An upright exhaust tail pipe of stainless steel, 34 mm in diameter, leaves an engine bay through a sloping sill, and this part fixes it there and closes the opening round it. The sill is 4 mm steel sheet inclined at 24.9°, with a hole of 54 mm centred on the pipe and two M6 threads in the line of the slope, 46 mm above and below that centre; the part lies against the underside. It carries the pipe and a push of about 50 N from the flexible hose above, stays hot and gets splashed with mud, must come off downward with the pipe, and is needed 60 times a year.

Heat and splash water would soon strip a coating, and the pipe is stainless, so the flange is 304 as well and is welded to it bare.

A vertical pipe cuts a sloping plate in an ellipse, here 37.5 mm long. A laser cuts square to the sheet, so the opening must also let the pipe pass through 4 mm of thickness at a slant: 4 × tan 24.9° adds 1.9 mm. I use a slot 39.7 by 34.4 mm, shifted 0.9 mm along the slope to suit the middle of the plate. The weld closes what is left.

The plate is 66 by 116 mm. Across the slope it laps the sill's hole by 6 mm on each side. Along the slope it is longer, to take two 6.6 mm holes 92 mm apart, which leaves about 22 mm of metal between the lower hole and the slot, and 24 mm at the upper one. Once the hose above is loosened, two screws from below release pipe and flange together.

The model, in FreeCAD:

```python
"""Pipe flange. The upright pipe passes it aslant.

It is drawn in its place on the machine: z is up, the slope rises toward +y, and the centre of the sill's hole, on the underside, is at about (296, 930, 476).
"""

import math
import FreeCAD as App
import Part
from FreeCAD import Vector

CLEAR = {3: 3.4, 4: 4.5, 5: 5.5, 6: 6.6, 8: 9, 10: 11, 12: 13.5, 16: 17.5, 20: 22}  # ISO 273
TUB_TOP = 592
SHEET_T = 4
BODY_X = 340
BODY_SIDE = [(422, 240), (1180, TUB_TOP), (1293, 1025), (975, 1000), (725, 515), (362, 330)]  # y, z
PIPE_D = 34
PIPE_AT = (296, 930)
PIPE_FLANGE = (66, 116)
PIPE_FLANGE_SCREWS = [(0, -46), (0, 46)]
X = Vector(1, 0, 0)

SILL_FRONT, SILL_REAR = (Vector(BODY_X, *p) for p in BODY_SIDE[:2])
SILL_WAY = (SILL_REAR - SILL_FRONT).normalize()


def sill_z(y):
    return SILL_FRONT.z + (y - SILL_FRONT.y) * SILL_WAY.z / SILL_WAY.y


lean = math.asin(SILL_WAY.z)
SILL_PLANE = App.Placement(Vector(*PIPE_AT, sill_z(PIPE_AT[1])), App.Rotation(X, 180 + math.degrees(lean)))  # its underside, about the tail pipe

width, length = PIPE_FLANGE
flange = Part.makeBox(width, length, SHEET_T, Vector(-width / 2, -length / 2, 0))
flange = flange.makeFillet(12, [e for e in flange.Edges if e.BoundBox.ZLength > SHEET_T / 2])
screws = [Part.makeCylinder(CLEAR[6] / 2, SHEET_T, Vector(x, y, 0)) for x, y in PIPE_FLANGE_SCREWS]

# the slot for the pipe, long down the slope
r = (PIPE_D + 0.4) / 2
half = (PIPE_D / math.cos(lean) + SHEET_T * math.tan(lean) + 0.4) / 2
mid = SHEET_T / 2 * math.tan(lean)
low, high = mid - half + r, mid + half - r
slot = Part.Wire([
    Part.LineSegment(Vector(r, low, 0), Vector(r, high, 0)).toShape(),
    Part.Arc(Vector(r, high, 0), Vector(0, high + r, 0), Vector(-r, high, 0)).toShape(),
    Part.LineSegment(Vector(-r, high, 0), Vector(-r, low, 0)).toShape(),
    Part.Arc(Vector(-r, low, 0), Vector(0, low - r, 0), Vector(r, low, 0)).toShape(),
])
flange = flange.cut(screws + [Part.Face(slot).extrude(Vector(0, 0, SHEET_T))])

result = flange.transformed(SILL_PLANE.toMatrix())
Part.show(result)
```
